Each suction cup on our glass lifter needs a piece that spreads the pull from its hanger into the rubber pad's backing plate. Use the cup's centre as datum. The backing plate is flat aluminium, 260 mm across and 10 mm thick, with four M8 threads at ±42, ±52 mm. A vacuum elbow with a 17 mm hexagon screws into it at 0, 58 mm and must seat on the plate itself.

Above you stand two steel ears, 6 mm thick and 62 mm apart inside, their 90 mm feet running along the first axis. A coil spring on a 25 mm ring sits in the middle. The pull is 1 kN in normal use and 2.95 kN after a vacuum failure. The lifter also holds the pane upright, and the hanger then pushes sideways on the ears, 64 mm above the backing plate: 1 kN in normal use and up to 2.2 kN after a vacuum failure. Pads wear and get changed by the owner, outdoors. Yearly need: 1,800.

Ears and spring ring are steel and want welding, while the pad has to unscrew. So this is a flat S355 disc: laser-cut, welded to what stands on it, and bolted to the plate below through four 9 mm holes.

The screws lie 67 mm from the centre. A 160 mm disc carries their 13 mm heads with about 7 mm to the rim, and it needn't cover the rest of the backing plate.

Thickness comes from bending between ear and screws. Half of 2.95 kN acts 15 mm from the ear's outer face, where the disc is 142 mm wide. At 5 mm thick that is 1,475 × 15 / (142 × 25 / 6) = 37 MPa. The upright pane is harder on it: 2,200 N against one ear, 59 mm above the disc, gives at most 2,200 × 59 / (142 × 25 / 6) = 219 MPa. S355 yields at 355 MPa, so 5 mm holds with a factor of 1.6 after a vacuum failure, and the plate stays stiff enough to weld.

A 24 mm hole clears the elbow's hexagon, 19.6 mm over its corners, so the elbow seals on the backing plate. It leaves 10 mm to the rim and 9 mm to the nearer ear.

The part in CadQuery (millimetres):

```python
"""Cup disc."""

import cadquery as cq

DISC_D, DISC_T = 160, 5
CUP_SCREWS = [(x, y) for x in (-42, 42) for y in (-52, 52)]
CUP_PORT_Y = 58
M8_CLEAR = 9

disc = (
    cq.Workplane("XY")
    .circle(DISC_D / 2)
    .extrude(DISC_T)
    .cut(cq.Workplane("XY").pushPoints(CUP_SCREWS).circle(M8_CLEAR / 2).extrude(DISC_T))
    .cut(cq.Workplane("XY").center(0, CUP_PORT_Y).circle(24 / 2).extrude(DISC_T))
)

result = disc
```
